Background: a cable tray beside a measuring table has two service openings, one to a belt drive and one to its idler. Each needs a lid that a fitter can take off with one key.

Requirements, measured from the opening's centre on the tray's outer face:
- opening 280 mm long and 120 mm high, corners rounded to 8 mm;
- the face is flat for only 146 mm of height, centred on the opening, then bends away;
- M4 threads at ±148 mm along and ±40 mm up;
- keeps press-shop dust out, carries no load;
- 60 lids a year.

The flat on the tray sets the height. At 144 mm the lid stays 1 mm short of each bend, so that its seal meets only flat sheet, and it still overlaps the opening by 12 mm above and below.

Lengthwise I allow 16 mm of overlap, which makes 312 mm. The screw holes then sit midway between the opening's edge and the lid's edge, 8 mm from each.

With no load to carry, 2 mm mild steel is enough. It is laser-cut with its four 4.5 mm holes and 8 mm corners in one go, then painted. It needs no bends: the screws press its seal against the tray's own flat face.

Bare steel would not keep the dust out: the long edges run 296 mm from screw to screw, and a bow of 0.5 mm, common in cut sheet, leaves a slit just as wide. So a strip of soft self-adhesive foam, 10 mm wide and 3 mm thick, is stuck on after painting, all round the lid's back. It lies 1 mm in from the long edges and 3 mm in from the ends, where it is centred on the screws and pierced for them, and so it stays within the overlap.

The screws are tightened until the foam at the ends is down to half, 1.5 mm. The bow makes that 2 mm at mid-length. I choose a foam that pushes back with no more than 5 kPa at half its thickness: along both edges that is 0.1 N per mm, which bends the lid out by another 0.5 mm at most. The gap is then 2.5 mm, and the 3 mm foam still fills it. The M4 x 10 screws reach 5 mm past the foam before it is squeezed, so they find their threads without force.

The model, in FreeCAD:

```python
"""Tray hatch."""

import FreeCAD as App
import Part
from FreeCAD import Vector

HATCH = (280, 120)
HATCH_RIM = (16, 12)
HATCH_T = 2


def both(half):
    return (-half, half)


CLEARANCE = {4: 4.5}

HATCH_SCREWS = [Vector(x, y, HATCH_T) for x in both((HATCH[0] + HATCH_RIM[0]) / 2) for y in both(40)]


def make_tray_hatch():  # to the belt drive, which comes out here whole, and to its idler
    # Soft foam, 10 wide and 3 thick, is stuck round its back against dust; it is left out
    length, width = [size + 2 * rim for size, rim in zip(HATCH, HATCH_RIM)]
    part = Part.makeBox(length, width, HATCH_T, Vector(-length / 2, -width / 2, 0))
    corners = [e for e in part.Edges if e.BoundBox.ZLength > HATCH_T / 2]
    part = part.makeFillet(8, corners)
    holes = [
        Part.makeCylinder(CLEARANCE[4] / 2, HATCH_T + 0.4, p - Vector(0, 0, HATCH_T + 0.2))
        for p in HATCH_SCREWS
    ]
    return part.cut(holes)


result = make_tray_hatch()
Part.show(result)
```
